Design the anchor for the foot of a lift actuator in a mower's chassis. The actuator lies nearly level and pushes forward to raise the cutting head, so the anchor feels up to 6 kN rearward. When the ground lifts the head, the foot must be free to move 30 mm forward; the head's weight brings it back.

Datum: the foot pin's axis in its rear position. The pin sits in a bronze block 25 mm long, 20 mm high and 11.5 mm thick, centred on it, and the block must slide without turning. The actuator's fork straddles block and anchor with a 12 mm gap, and its throat ends 57 mm ahead of the pin. The steel floor's top is 40 mm below the pin. The floor is 3 mm thick; under it, in the actuator's plane, a steel rib 6 mm thick and 40 mm deep is welded on edge, from 90 mm ahead of the pin to 230 mm behind it, where it meets cross members.

It is wet and dusty there. We build 300 machines a year.

A single upright plate fits inside the fork, so I cut it from 8 mm S235 and weld its lower edge to the floor. That leaves 2 mm on each side in the 12 mm gap for welding scatter.

The block runs in a slot 55 mm long, its own 25 plus 30 of travel, and 20.4 mm high, so it slides but cannot turn. The slot's rear end takes the push: 6,000 N on about 17 × 8 mm of flat contact is 44 MPa.

The push acts 40 mm above the floor and tries to tip the plate rearward. The foot therefore runs 100 mm behind the pin, under a sloping edge, and 54 mm ahead of it, 3 mm short of the fork's throat. On that 154 mm base, 240 N m gives only 8 MPa. The 3 mm floor alone would bend under it, so the plate stands right above the rib, which would bear even the whole 240 N m at 150 MPa. Laser cutting makes slot and outline in one go, and the lug is powder-coated after welding.

The model, in CadQuery:

```python
"""Ram lug."""

import cadquery as cq

TUB_Z = (200, 383)
TUB_T = 3
FLOOR = TUB_Z[0] + TUB_T
MID_ARM_T = 8
RAM_FOOT = (-90, 243)
RAM_LUG = (54, 100, 23)
FLOAT, FLOAT_BLOCK, FLOAT_PLAY = 30, (25, 20, 11.5), 0.4  # the actuator's foot slides forward when the ground lifts the head


foot, (ahead, behind, top), (length, height, _) = FLOOR - RAM_FOOT[1], RAM_LUG, FLOAT_BLOCK
part = (
    cq.Workplane("XY")
    .polyline([(-ahead, foot), (behind, foot), (behind, foot + 10), (length, top), (-ahead, top)])
    .close()
    .extrude(MID_ARM_T)
)
for x, y, radius in ((behind, foot + 10, 4), (length, top, 15), (-ahead, top, 10)):
    part = part.edges(cq.selectors.NearestToPointSelector((x, y, MID_ARM_T / 2))).fillet(radius)

slot = (
    cq.Workplane("XY")
    .center(-FLOAT / 2, 0)
    .rect(length + FLOAT, height + FLOAT_PLAY)
    .extrude(MID_ARM_T)
    .edges("|Z")
    .fillet(1)
)

result = part.cut(slot)
```
